- Job: first reduction, 20 to 1, in the gearbox of a small walking robot. The wheel must not be able to drive it back.
- Datum: the motor's front face, with the shaft pointing away from it.
- Motor shaft: 1 mm in diameter, ends 7 mm from the face.
- Wheel: 20 teeth, module 0.4, pressure angle 20°, 2 mm wide, tip radius 4.4 mm, teeth right-handed at 5.7°. Its axis crosses 6 mm from the face and 6 mm to the side of the shaft.
- Room: from 1.2 to 9.2 mm off the face, where the pinion of the next gear shaft crosses; 5.6 mm wide.
- Load: 0.68 mN m and about 1.5 N of thrust when stalled; 8,500 rpm in normal running.
- Greased, indoors, closed case.
- 300 a year.

Twenty to one on 20 teeth means a single start. The wheel's pitch radius is 4 mm, which leaves 2 mm for the worm: pitch diameter 4 mm, lead π × 0.4 = 1.26 mm, lead angle 5.7°. At that angle friction above about 0.1 locks it; with grease that is close, so it has to be tested.

It is turned from brass, which cuts cleanly at this size and runs well on a plastic wheel. The right-handed thread is chased with a 40° form tool.

The tips of worm and wheel overlap over ±2.5 mm along the worm, so the thread runs 2.5 mm past the wheel's axis. Toward the motor it runs 3.5 mm, which brings the length to 6 mm and puts 4.5 mm of it on the shaft.

The bore is 1.05 mm, a gap for retaining compound. The bond has π × 1 × 4.5 = 14 mm², so the stall torque shears it at only 0.1 MPa. Under the thread, at 3 mm root diameter, nearly 1 mm of wall remains.

The part in build123d (millimetres):

```python
"""Worm. Right-handed, one start; a gap passes +x at the height of the wheel's axis.

z = 0 is the end toward the motor, 2.5 mm off the motor's face; z points away from the motor and +x to the wheel.
"""

from math import pi, radians, tan
from build123d import *

PLAY = 0.1  # the cut of the gap reaches this far outside the thread's tip
MODULE = 0.4
PRESSURE_ANGLE = 20
WORM_PITCH_D, WORM_L, WORM_PAST, WORM_BORE = 4, 6, 2.5, 1.05  # bonded on the motor shaft with retaining compound
WORM_LEAD = pi * MODULE
ON_AXIS = (Align.CENTER, Align.CENTER, Align.MIN)
WORM_TIP, WORM_ROOT = WORM_PITCH_D / 2 + MODULE, WORM_PITCH_D / 2 - 1.25 * MODULE
WORM_GAP_ROOT = WORM_LEAD / 2 - 2.5 * MODULE * tan(radians(PRESSURE_ANGLE))

first = WORM_L - WORM_PAST - 4 * WORM_LEAD
flare = (WORM_TIP + PLAY - WORM_ROOT) * tan(radians(PRESSURE_ANGLE))
with BuildSketch(Plane.XZ) as gap:
    Polygon((WORM_ROOT, first - WORM_GAP_ROOT / 2), (WORM_TIP + PLAY, first - WORM_GAP_ROOT / 2 - flare),
            (WORM_TIP + PLAY, first + WORM_GAP_ROOT / 2 + flare), (WORM_ROOT, first + WORM_GAP_ROOT / 2), align=None)
with BuildPart() as one_turn:
    sweep(gap.sketch, path=Edge.make_helix(WORM_LEAD, WORM_LEAD, WORM_ROOT, center=(0, 0, first)), is_frenet=True)
with BuildPart() as worm:
    Cylinder(WORM_TIP, WORM_L, rotation=(0, 0, 90), align=ON_AXIS)
    for i in range(7):
        with Locations((0, 0, i * WORM_LEAD)):
            add(one_turn.part, mode=Mode.SUBTRACT)
    Cylinder(WORM_BORE / 2, WORM_L, align=ON_AXIS, mode=Mode.SUBTRACT)

result = worm.part
```
